A humidity chip sits inside a sealed case but must read the room's air. Design the passage from the case's vent to the chip, 20,000 a year.

Take the vent's axis at the wall's inner face as datum. A membrane 8 mm across and 0.35 thick is stuck there over a 4 mm hole. The chip is on a board that lies parallel to the vent's axis, 8.2 mm above it, centred 6.9 mm from the wall. Keep a 3 mm circle free round it.

Two ribs on the wall, 10.8 mm apart, can hold the part sideways. A fixed support pushes it toward the board from 5.3 mm below the axis, and toward the wall from 9.4 mm out.

The case's own damp air must not reach the chip, yet the case has to breathe through the same membrane. Humidity should follow the room within a minute, from -20 to +60 °C.

The passage has to seal on two faces at right angles, so it is a soft elbow, compression moulded in EPDM. This rubber lets little vapour through its 1 mm wall. From support to wall and from support to board it is made 0.4 mm longer than its space, 0.2 at either end, so the support squeezes it onto both.

At the wall an 11 mm square flange is gripped between the ribs. A recess 8.6 mm across and 0.7 deep clears the membrane. From there a 3.4 mm bore runs to the elbow and up to the chip, and its open end surrounds the 3 mm circle. The small volume, about 170 mm³, lets the air change quickly.

A nick 0.5 mm wide from the recess to the flange's edge lets the case breathe right at the membrane, away from the chip. One side core forms the mouth and meets the pin of the upright bore.

CAD program (OpenSCAD, mm):

```openscad
// Sensor duct. The vent's axis meets the wall's inner face at (0, -40.5, 12.5); Y points into the case, Z toward the board.

$fn = 96;

PORT_Z = 12.5;
PORT_WALL_Y = -40.5;  // the wall's flat inner face, which carries the membrane
BOARD_T = 1;
BOARD_Z = 21.7;
SENSOR_Y = -33.6;  // the humidity chip
MEMBRANE_D = 8;
DUCT_FLANGE = 11;
DUCT_FLANGE_T = 2.5;
DUCT_D = 5.4;
DUCT_BORE = 3.4;
DUCT_SQUEEZE = 0.2;
RECESS_D = MEMBRANE_D + 0.6;
RECESS_T = 0.7;
BLEED = 0.5;  // a nick in its flange lets the case's pressure out at the membrane, away from the chip
DUCT_Z = PORT_Z - DUCT_FLANGE / 2;

face = PORT_WALL_Y - DUCT_SQUEEZE;
foot = BOARD_Z - BOARD_T + DUCT_SQUEEZE;
eps = 0.01;

// The duct's recess over the membrane, and its bore as far as the elbow.
module duct_mouth() {
    elbow = SENSOR_Y - PORT_WALL_Y + DUCT_SQUEEZE;
    translate([0, face, PORT_Z])
        rotate([-90, 0, 0])
            turned([
                [0, -1], [RECESS_D, -1], [RECESS_D, RECESS_T], [DUCT_BORE, RECESS_T],
                [DUCT_BORE, elbow], [0, elbow + DUCT_BORE / 4]
            ]);
}

// A round part from its (diameter, z) corners.
module turned(profile) {
    rotate_extrude()
        polygon([for (p = profile) [p[0] / 2, p[1]]]);
}

module flange() {
    translate([-DUCT_FLANGE / 2, face, DUCT_Z])
        cube([DUCT_FLANGE, DUCT_FLANGE_T, DUCT_FLANGE]);
}

module neck() {
    translate([-DUCT_D / 2, face, DUCT_Z])
        cube([DUCT_D, SENSOR_Y - face, DUCT_FLANGE]);
}

module riser() {
    translate([0, SENSOR_Y, DUCT_Z])
        cylinder(d = DUCT_D, h = foot - DUCT_Z);
}

module bleed() {
    translate([-BLEED / 2, face - BLEED, PORT_Z])
        cube([BLEED, 2 * BLEED, DUCT_FLANGE]);
}

module duct() {
    difference() {
        union() {
            flange();
            neck();
            riser();
        }
        translate([0, SENSOR_Y, PORT_Z - DUCT_BORE])
            cylinder(d = DUCT_BORE, h = foot - PORT_Z + DUCT_BORE + eps);
        bleed();
        duct_mouth();
    }
}

duct();
```
